This part joins a servo motor to its machine and carries the front bearing. Datum: the mounting face, z = 0, with z toward the motor and the shaft on the axis.

- Machine: recess for an 80 j6 pilot at most 3 mm high; four M6 screws on a 100 mm circle at 45°.
- Steel bearing sleeve: 53.1 mm outside (js6), z = -0.9 to 24.5. A 47 mm bearing enters it from the front.
- Motor housing: end face at z = 9.9, bore 78 H7. M4 threads on a 95 mm circle at 60, 150, 240 and 330°; a 3 mm dowel on that circle at 120° stands out 3 mm. Screws go in from the front and stay below the mounting face.
- The housing joint takes an O-ring of 1.5 mm cord.
- Potting behind starts at z = 22 and leaves a 62 mm opening to z = 25.
- Loads: 700 N radial at the bearing, 150 N thrust to the rear, up to 110 °C.
- 20,000 a year.

The sleeve must stay tight at 110 °C, so the metal round it has to be sound. The plate is 9.9 mm thick, and gravity casting in A356 can feed that thickness. Pilot, sleeve bore and spigot are then turned.

The bore for the sleeve is 53 H6, 0.1 mm under the sleeve. Aluminium outgrows steel by about 0.05 mm at 110 °C, so roughly half the fit remains to hold the thrust. A 2 mm lip, open to 47.2 mm, stops the sleeve at the front and lets the bearing past.

A spigot of 77.99 mm, 6 mm long, centres the housing. Its groove squeezes the cord to 1.2 mm, or 20%. Between spigot and hub the casting is hollowed to a 4.9 mm web with eight ribs.

M4 heads sink into counterbores 7.5 mm deep, with 2.4 mm left under them. These reach 44.9 mm from the centre lines, just past the edge of the 89.4 mm square, so a lobe of 5.8 mm radius closes each one.

The model, in CadQuery:

```python
"""Front flange."""

import math
import cadquery as cq

FLANGE_STOCK = 1.2
DRAFT = 1.5  # outside
CORE_DRAFT = 3
LEAD_IN = 0.5
SPIGOT_PLAY = 0.01  # H7 on h6: the spigots are drawn at the middle of their band
FLANGE = 89.4
FLANGE_T = 9.9
FLANGE_CORNER = 5
PILOT = 80
PILOT_H = 2.9
BOLT_CIRCLE = 100
BOLT_HOLE = 7
SCREW_CIRCLE = 95
BODY_SCREW_ANGLES = (60, 150, 240, 330)
FRONT_DOWEL_ANGLE = 120
DOWEL_OUT, DOWEL_ROOM = 3, 0.4  # beyond the housing, into a blind hole
DOWEL_SLIP = 3.1
LOBE_R = 5.8
COUNTERBORE, COUNTERBORE_DEPTH = 7.5, 7.5
M4_CLEAR, HOLE_CHAMFER = 4.5, 0.4
SEAT_MOUTH = 1.5  # chamfer that leads the optional shaft seal in
FRONT_HUB, FRONT_HUB_END_Z = 60, 24.5
FLANGE_WEB_Z = 2
SLEEVE_OD = 53
LIP_BORE, LIP_T = 47.2, 2  # the flange's lip, which the sleeve stops on
FLANGE_RIBS, FLANGE_RIB = 8, 4.5
SPIGOT_L, SPIGOT_WALL = 6, 3.5
SEAL_GROOVE_W, SEAL_GROOVE_DEPTH, SEAL_GROOVE_AT = 2, 1.2, 2
FRONT_BORE = 78


def slope(degrees):
    return math.tan(math.radians(degrees))


def polar(radius, degrees):
    return radius * math.cos(math.radians(degrees)), radius * math.sin(math.radians(degrees))


def on_screw_circle(*angles):
    return [polar(SCREW_CIRCLE / 2, a) for a in angles]


def revolved(*corners):
    """Half a section through corners (radius, z) or (radius, z, rounding), revolved about z."""
    points, ends = [cq.Vector(*c[:2]) for c in corners], []
    for k, corner in enumerate(corners):
        here = points[k]
        if len(corner) == 2:
            ends.append((here, None, here))
            continue
        radius = corner[2]
        back, on = (points[k - 1] - here).normalized(), (points[(k + 1) % len(points)] - here).normalized()
        half = back.getAngle(on) / 2
        reach = radius / math.tan(half)
        crown = here + (back + on).normalized() * (radius / math.sin(half) - radius)
        ends.append((here + back * reach, crown, here + on * reach))
    profile = cq.Workplane("XZ").moveTo(ends[-1][2].x, ends[-1][2].y)
    for start, crown, end in ends:
        profile = profile.lineTo(start.x, start.y)
        if crown is not None:
            profile = profile.threePointArc((crown.x, crown.y), (end.x, end.y))
    return profile.close().revolve(360, (0, 0, 0), (0, 1, 0))


def spigot_profile(bore, root, way):
    """Corners of a spigot with its O-ring groove, from its root at z = root to its tip."""
    r, floor = (bore - SPIGOT_PLAY) / 2, bore / 2 - SEAL_GROOVE_DEPTH
    steps = [(r, 0), (r, SEAL_GROOVE_AT), (floor, SEAL_GROOVE_AT), (floor, SEAL_GROOVE_AT + SEAL_GROOVE_W), (r, SEAL_GROOVE_AT + SEAL_GROOVE_W), (r, SPIGOT_L - LEAD_IN), (r - LEAD_IN, SPIGOT_L)]
    return [(x, root + way * z) for x, z in steps]


def flange_outline(z):
    """A rounded square with a lobe blended into each side, round the body screws."""
    half, straight, blend = FLANGE / 2, FLANGE / 2 - FLANGE_CORNER, 5
    x, y = polar(SCREW_CIRCLE / 2, BODY_SCREW_ANGLES[0])
    sweep = math.acos((half + blend - y) / (LOBE_R + blend))
    reach = (LOBE_R + blend) * math.sin(sweep)

    def on_blend(way, angle):
        return x + way * (reach - blend * math.sin(angle)), half + blend - blend * math.cos(angle)

    corner = straight + FLANGE_CORNER * math.sqrt(0.5)
    side = [
        on_blend(1, 0), on_blend(1, sweep / 2), on_blend(1, sweep),
        (x, y + LOBE_R),
        on_blend(-1, sweep), on_blend(-1, sweep / 2), on_blend(-1, 0),
        (-straight, half), (-corner, corner), (-half, straight),
    ]
    profile = cq.Workplane("XY", origin=(0, 0, z)).moveTo(straight, half)
    for _ in range(4):
        profile = (
            profile.lineTo(*side[0])
            .threePointArc(side[1], side[2])
            .threePointArc(side[3], side[4])
            .threePointArc(side[5], side[6])
            .lineTo(*side[7])
            .threePointArc(side[8], side[9])
        )
        side = [(-v, u) for u, v in side]  # a quarter turn on
    return profile.close()


def ribbed_room(corners, ribs, width, floor, height, radius):
    """A ring-shaped core of that section, less the ribs that rise by height from its floor, with all edges there rounded."""
    inner, outer = corners[0][0], corners[1][0]
    rib_tools = (
        cq.Workplane("XY", origin=(0, 0, floor))
        .polarArray((inner + outer) / 2, 0, 360, ribs)
        .rect(outer - inner + 4, width)
        .extrude(height, taper=CORE_DRAFT)
    )
    return (
        revolved(*corners)
        .cut(rib_tools)
        .edges()
        .filter(lambda e: min(abs(v.Z - floor) for v in e.Vertices()) < 0.01)
        .fillet(radius)
    )


SLEEVE_Z = LIP_T - PILOT_H


def flange_casting():
    stock = FLANGE_STOCK
    front, back, tip, floor = -PILOT_H - stock, FLANGE_T + stock, FLANGE_T + SPIGOT_L + stock, SLEEVE_Z + stock
    seat, lip, spigot, hub, inside = SLEEVE_OD / 2 - stock, LIP_BORE / 2 - stock, FRONT_BORE / 2 + stock, FRONT_HUB / 2, FRONT_BORE / 2 - SPIGOT_WALL
    room = [(hub, FLANGE_WEB_Z), (inside - 0.3, FLANGE_WEB_Z), (inside + 0.8, FRONT_HUB_END_Z), (hub - 1, FRONT_HUB_END_Z)]
    body = revolved(
        (0, front), (PILOT / 2 + stock - 0.2, front), (PILOT / 2 + stock, -stock, 1.5), (PILOT / 2 + 3, -stock),
        (PILOT / 2 + 3, back), (spigot + 0.1, back, 1.5), (spigot - 0.2, tip),
        (hub + 1, tip), (hub + 1, FRONT_HUB_END_Z), (0, FRONT_HUB_END_Z),
    )
    bore = revolved(
        (0, front), (lip - 0.2, front), (lip, floor),
        (seat + 0.2 - (FRONT_HUB_END_Z - floor) * slope(DRAFT), floor, 1.2),
        (seat + 0.2, FRONT_HUB_END_Z), (0, FRONT_HUB_END_Z),
    )
    return (
        flange_outline(-stock)
        .extrude(back + stock, taper=DRAFT)
        .union(body)
        .cut(ribbed_room(room, FLANGE_RIBS, FLANGE_RIB, FLANGE_WEB_Z, FLANGE_T - FLANGE_WEB_Z, 1.5))
        .cut(bore)
    )


def chamfered_holes(points, diameter, depth):
    """Tools for holes that rise from z = 0, with a chamfer at their mouth."""
    places = cq.Workplane("XY").pushPoints(points)
    mouths = places.circle(diameter / 2 + HOLE_CHAMFER).extrude(HOLE_CHAMFER, taper=45)
    return cq.Workplane("XY").pushPoints(points).circle(diameter / 2).extrude(depth).union(mouths)


PILOT_PROFILE = [(PILOT / 2 - 0.8, -PILOT_H), (PILOT / 2, -PILOT_H + 0.8), (PILOT / 2, 0)]
MOUTH_PROFILE = [(LIP_BORE / 2 + SEAT_MOUTH, -PILOT_H), (LIP_BORE / 2, -PILOT_H + SEAT_MOUTH), (LIP_BORE / 2, SLEEVE_Z)]
HUB_BORE_PROFILE = [(SLEEVE_OD / 2, SLEEVE_Z), (SLEEVE_OD / 2, FRONT_HUB_END_Z - LEAD_IN), (SLEEVE_OD / 2 + LEAD_IN, FRONT_HUB_END_Z)]
FRONT_DOWEL = polar(SCREW_CIRCLE / 2, FRONT_DOWEL_ANGLE)

far, tip = FLANGE, FLANGE_T + SPIGOT_L
flange = (
    flange_casting()
    .cut(revolved((0, -5), (0, -PILOT_H), *PILOT_PROFILE, (far, 0), (far, -5)))
    .cut(revolved((0, -PILOT_H), *MOUTH_PROFILE, *HUB_BORE_PROFILE, (0, FRONT_HUB_END_Z)))
    .cut(revolved((far, FLANGE_T), *spigot_profile(FRONT_BORE, FLANGE_T, 1), (FRONT_HUB / 2 + 3, tip), (FRONT_HUB / 2 + 3, tip + 2), (far, tip + 2)))
)

bolts = [polar(BOLT_CIRCLE / 2, a) for a in (45, 135, 225, 315)]
flange = flange.cut(chamfered_holes(bolts, BOLT_HOLE, FLANGE_T))

screws = on_screw_circle(*BODY_SCREW_ANGLES)
flange = flange.cut(cq.Workplane("XY").pushPoints(screws).circle(M4_CLEAR / 2).extrude(FLANGE_T))
flange = flange.cut(chamfered_holes(screws, COUNTERBORE, COUNTERBORE_DEPTH))

# slip fit on the dowel
dowel_hole = cq.Workplane("XY", origin=(0, 0, FLANGE_T)).moveTo(*FRONT_DOWEL).circle(DOWEL_SLIP / 2).extrude(-(DOWEL_OUT + DOWEL_ROOM))
flange = flange.cut(dowel_hole)

result = flange
```
